Please design the ring that keeps two vacuum shaft seals in their housing. It is the last thing between them and the chamber.

Zero is the housing's chamber face. The ring lies in a recess 88 mm across and 5 mm deep and must not stand above zero. Six M4 threads, 9 mm deep, start from the recess floor on a 76 mm circle. Inside it a 62 mm bore holds the seals. The outer seal's face lies nominally at 7.6 mm, but each of the two seals may be 0.3 mm wider. The seals must be kept in without being squeezed. A 45 mm shaft turns through the middle.

Air behind a seal can push it outward with 145 N. Seals are changed in the field, and there is no room to pry at the recess's edge. Yearly need: 300.

The cover must seat on the housing, not on the seals. Its 5 mm plate lies on the recess floor, flush with the chamber face, and a 2 mm spigot reaches into the seal bore. The spigot ends at 7 mm, 0.6 mm short of the seal. That is exactly the widening both seals can have together.

The plate is 87.6 mm across and the spigot 61.94 mm, so the spigot centres it. The 47 mm bore clears the shaft by 1 mm all round.

Six countersunk M4 screws keep the face flat; at 145 N each holds only 24 N. For removal there are two M4 threads through the plate, between the screw holes. Two of the cover's own screws, run into them, push on the recess floor and lift it out.

It is turned from 6061 and then drilled.

The part in CadQuery (millimetres):

```python
"""Seal cover. Two of its screws, run into the M4 jacking threads, lift it out of its recess."""

import math
import cadquery as cq

EDGE = 0.5
CLEAR = {3: 3.4, 4: 4.5, 5: 5.5, 6: 6.6}
SEAL_D = 62
SHAFT_HOLE_D = 47
SEAL_COVER_D, SEAL_COVER_T, SEAL_COVER_SPIGOT, SEAL_COVER_PCD, SEAL_COVER_JACK_ANGLES = 88, 5, 2, 76, (30, 210)
SIX = tuple(range(0, 360, 60))
SEAL_COVER_H = SEAL_COVER_T + SEAL_COVER_SPIGOT


def polar(r, angle, z=0):
    return (r * math.cos(math.radians(angle)), r * math.sin(math.radians(angle)), z)


def circle_of(r, angles, z=0):
    return [polar(r, a, z) for a in angles]


SUNK_HEAD_D = 8.96  # ISO 10642 M4

# flange, spigot and shaft hole
cover = (
    cq.Workplane("XY")
    .circle((SEAL_COVER_D - 0.4) / 2)
    .extrude(SEAL_COVER_T)
    .edges("%CIRCLE")
    .chamfer(EDGE)
    .faces(">Z")
    .workplane()
    .circle((SEAL_D - 0.06) / 2)
    .extrude(SEAL_COVER_SPIGOT)
    .faces(">Z")
    .edges()
    .chamfer(EDGE)
    .faces(">Z")
    .workplane()
    .hole(SHAFT_HOLE_D)
    .edges(cq.selectors.RadiusNthSelector(0))
    .chamfer(EDGE)
)

# countersunk screw holes, from below
cover = (
    cover.faces("<Z")
    .workplane(origin=(0, 0, 0))
    .pushPoints(circle_of(SEAL_COVER_PCD / 2, SIX))
    .cskHole(CLEAR[4], SUNK_HEAD_D, 90)
)

# jacking holes with a chamfered mouth below
jacking = (
    cq.Workplane("XY")
    .pushPoints(circle_of(SEAL_COVER_PCD / 2, SEAL_COVER_JACK_ANGLES))
    .circle(4 / 2)
    .extrude(SEAL_COVER_H)
)
cover = (
    cover.cut(jacking)
    .faces("<Z")
    .edges(cq.selectors.RadiusNthSelector(0))
    .chamfer(0.2)
)

result = cover
```
